Under the nose of a robot's outer arm, belts and a rotating nut must be closed off from fingers; the datum is the tool shaft's axis, x toward the elbow, and depth counts from the arm's flat underside. To be covered are a 48 mm bearing ring down to 25 mm and a 36 mm rubber ring down to 39.5 mm on the axis, a screw head down to 14.5 mm at x 74, a pulley down to 10.5 mm at x 127, and a belt window between these two, 33 mm in radius at its wide end; a 42 mm collar on the shaft must be able to reach the rubber ring. M4 threads are at x 0, y ±37.5 and x 125, y ±33. When the elbow, at x 275, folds, the other arm passes 11 mm below the underside, covering 50 mm each side of a line at 27° to the x axis, on either side; 1,500 are needed a year.

Only the middle needs depth, so the housing goes down in steps of 14, 25 and 40 mm that follow the parts inside. The deepest is a 57 mm cup round the nut, open below by 45 mm, so the 42 mm collar has 1.5 mm all round.

Where the folded arm passes, the flanks are cut back to 10 mm, 1 mm above it. The keel and the cup lie outside its path.

It carries no load, and at 1,500 a year an ABS moulding pays. The wall is 2 mm almost everywhere. All steps narrow downward, with 1° on the flanks and 12° on the keel, so the part leaves the mould in one straight pull, parted at the rim.

The four screws stand in ears, 13 mm across, that blend into the flanks. Each ear is hollow from below and leaves 3 mm under the screw's head. A small rib on the nose runs out down the keel.

The model, in FreeCAD:

```python
"""Lower housing. The origin is on the elbow's axis, so the tool shaft stands at x = -275; z = 0 is the arm's underside, and depths are negative."""

import FreeCAD as App
import Part
from FreeCAD import Vector
from math import acos, atan2, cos, degrees, radians, sin, sqrt, tan


def polar(radius, angle, centre):
    return centre + Vector(cos(radians(angle)), sin(radians(angle)), 0) * radius


def both_sides(*points):
    return [(x, side * y) for x, y in points for side in (1, -1)]


OUTER_LENGTH = 275
ELBOW_SWING = 150
QUILL_AT = (-OUTER_LENGTH, 0)
CLEAR = {3: 3.4, 4: 4.5, 5: 5.5, 8: 9}
DRAFT = 1
ARM_TIP = 50
COVER_FOOT = 3
HOUSING_WALL, HOUSING_STEPS, HOUSING_NOSE, HOUSING_END, NUT_COVER_D, NUT_COVER_MOUTH = 2, (14, 25, 40), 33.5, -117, 57, 45
HOUSING_HALF, HOUSING_HIP, HOUSING_TAIL, HOUSING_CORNER, HOUSING_EDGE = 36.5, (-146, 33.5), 15, 12, 0.8
NOSE_RIB, NOSE_RIB_AT, GUSSET_RUN, EAR_BLEND, EAR_SWEEP = 8, -307.5, 6, 2, 30
REBATE_LEVEL, ELBOW_OVERRUN = 10, 3  # to pass over the inner arm up to the elbow's stop
KEEL_AT, KEEL_NOSE, KEEL_TAIL, KEEL_DRAFT = -202, 32, 13, 12
HOUSING_EARS, EAR_D = both_sides((-OUTER_LENGTH, 37.5), (-150, 33)), 13


def rod(d, z0, z1, at):
    return [Part.makeCylinder(d / 2, abs(z1 - z0), Vector(x, y, min(z0, z1))) for x, y in at]


def cone(d0, d1, z0, z1, at):
    low, high = (d0 / 2, d1 / 2) if z0 < z1 else (d1 / 2, d0 / 2)
    return [Part.makeCone(low, high, abs(z1 - z0), Vector(x, y, min(z0, z1))) for x, y in at]


def outline(circles, inset, z):
    """A clockwise wire round the circles, joined by tangents; a negative radius makes a hollow arc."""
    joints = []
    for (c0, r0), (c1, r1) in zip(circles, circles[1:] + circles[:1]):
        way = c1 - c0
        joints.append(degrees(atan2(way.y, way.x) + acos(round((r0 - r1) / way.Length, 9))))
    arcs = []
    for i, (centre, radius) in enumerate(circles):
        start, end = joints[i - 1], joints[i]
        radius -= inset
        turn = (start - end) % 360 if radius > 0 else -((end - start) % 360)
        arcs.append([polar(radius, angle, centre + Vector(0, 0, z)) for angle in (start, start - turn / 2, end)])
    edges = []
    for arc, following in zip(arcs, arcs[1:] + arcs[:1]):
        edges.append(Part.Arc(*arc).toShape())
        if (following[0] - arc[2]).Length > 1e-5:
            edges.append(Part.LineSegment(arc[2], following[0]).toShape())
    return Part.Wire(edges)


def prism(circles, z0, z1, taper):
    """A solid from z0 to z1; the taper narrows it on the way."""
    inset = abs(z1 - z0) * tan(radians(taper))
    return Part.makeLoft([outline(circles, 0, z0), outline(circles, inset, z1)], True, True)


def fillet_floor(solid, z, radius):
    return solid.makeFillet(radius, [e for e in solid.Edges if abs(e.CenterOfMass.z - z) < 0.01])


def normal(start, end):
    way = (end - start).normalize()
    return Vector(-way.y, way.x, 0)


def between(c0, reach0, c1, reach1):
    """The point at the given distances from two centres, left of the way from c0 to c1."""
    way = c1 - c0
    along = (reach0 ** 2 - reach1 ** 2 + way.Length ** 2) / (2 * way.Length)
    return c0 + way * (along / way.Length) + normal(c0, c1) * sqrt(reach0 ** 2 - along ** 2)


def beside(start, end, radius, centre, reach, side):
    """The point at radius outside a line and at reach from a centre, before (-1) or after (1) it."""
    out = normal(start, end)
    off = radius - (centre - start).dot(out)
    return centre + out * off + (end - start).normalize() * side * sqrt(reach ** 2 - off ** 2)


def corner(before, at, after, radius):
    """The centre of a fillet between two lines."""
    n0, n1 = normal(before, at), normal(at, after)
    return at - (n0 + n1) * (radius / (1 + n0.dot(n1)))


def housing_plan(wall):
    """A round nose with a rib, straight flanks and a narrow tail; the ears blend into them."""
    shoulder, hip = Vector(-OUTER_LENGTH - wall, HOUSING_HALF, 0), Vector(*HOUSING_HIP, 0)
    tail, tail_end = Vector(HOUSING_END, HOUSING_TAIL, 0), Vector(HOUSING_END, -HOUSING_TAIL, 0)
    quill, rib = Vector(*QUILL_AT, 0), Vector(NOSE_RIB_AT, 0, 0)
    front, rear = [Vector(x, y, 0) for x, y in HOUSING_EARS[::2]]
    ear = EAR_D / 2 + 0.25

    sweep = (beside(shoulder, hip, EAR_SWEEP, front, ear + EAR_SWEEP, 1), -EAR_SWEEP)
    end = (corner(hip, tail, tail_end, HOUSING_CORNER), HOUSING_CORNER)
    if wall:
        # the joints at the nose and the hips lie within the ears' bosses
        joint = (HOUSING_NOSE + ear - (front - quill).Length) / 2
        first = (quill, HOUSING_NOSE)
        side = [
            (quill + Vector(0, HOUSING_NOSE - joint, 0), joint),
            (front, ear),
            sweep,
            (corner(shoulder, hip, tail, 6), 6),
            end,
        ]
    else:
        first = (rib, NOSE_RIB / 2)
        side = [
            (between(rib, NOSE_RIB / 2 + EAR_BLEND, quill, HOUSING_NOSE + EAR_BLEND), -EAR_BLEND),
            (quill, HOUSING_NOSE),
            (between(quill, HOUSING_NOSE + EAR_BLEND, front, ear + EAR_BLEND), -EAR_BLEND),
            (front, ear),
            sweep,
            (beside(shoulder, hip, EAR_BLEND, rear, ear + EAR_BLEND, -1), -EAR_BLEND),
            (rear, ear),
            (beside(hip, tail, EAR_BLEND, rear, ear + EAR_BLEND, 1), -EAR_BLEND),
            end,
        ]
    other_side = [(Vector(c.x, -c.y, 0), r) for c, r in side[::-1]]
    return [(c, r - wall) for c, r in [first] + side + other_side]


def ear_pockets():
    pockets = cone(EAR_D - 2 * HOUSING_WALL, EAR_D - 2 * HOUSING_WALL - 0.3, -HOUSING_STEPS[0], -COVER_FOOT, HOUSING_EARS)
    return pockets + rod(CLEAR[4], -COVER_FOOT, 0, HOUSING_EARS)


def folded_arm(wall, z0, z1):
    """The room for the inner arm, along -x from the elbow."""
    half = ARM_TIP + wall
    top = half - (z1 - z0) * tan(radians(2 * DRAFT))
    section = [Vector(-OUTER_LENGTH, y, z) for y, z in ((-half, z0), (half, z0), (top, z1), (-top, z1), (-half, z0))]
    return Part.Face(Part.makePolygon(section)).extrude(Vector(OUTER_LENGTH, 0, 0))


def housing_body(wall=0):
    """The lower housing's outside, or with a wall the room in it."""
    first, second, third = [wall - step for step in HOUSING_STEPS]
    cup = NUT_COVER_D - 2 * wall

    body = prism(housing_plan(wall), 0, first, DRAFT)
    if wall:
        rib_d = NOSE_RIB - 2 * wall
        body = body.fuse(cone(rib_d, rib_d + 2 * first * tan(radians(DRAFT)), 0, first, [(NOSE_RIB_AT, 0)]))
        body = body.cut(cone(EAR_D - 0.6, EAR_D, 0, first, HOUSING_EARS))
    else:
        body = fillet_floor(body, first, HOUSING_EDGE)

    arm = folded_arm(wall, first, wall - REBATE_LEVEL)
    for side in (1, -1):
        body = body.cut(arm.rotated(Vector(0, 0, 0), Vector(0, 0, 1), side * (180 - ELBOW_SWING - ELBOW_OVERRUN)))

    keel = prism([(Vector(*QUILL_AT, 0), KEEL_NOSE - wall), (Vector(KEEL_AT, 0, 0), KEEL_TAIL - wall)], first, second, KEEL_DRAFT)
    if not wall:
        keel = fillet_floor(keel, second, HOUSING_EDGE)
    body = body.fuse(keel)
    if not wall:
        gusset = [
            Part.Wire(Part.makeCircle(NOSE_RIB / 2 - inset, Vector(x, 0, z)))
            for inset, x, z in ((1.2, NOSE_RIB_AT, first), (1.8, NOSE_RIB_AT + GUSSET_RUN, second + 1))
        ]
        body = body.fuse(Part.makeLoft(gusset, True))  # the rib runs out down the keel
    body = body.fuse(cone(cup + 0.3, cup, second, third, [QUILL_AT]))
    if wall:
        body = body.fuse(rod(NUT_COVER_MOUTH, third, third - wall, [QUILL_AT]))
    return body.removeSplitter()


housing = housing_body()
housing = housing.cut(housing_body(HOUSING_WALL))
housing = housing.cut(ear_pockets())

result = housing.removeSplitter()
Part.show(result)
```
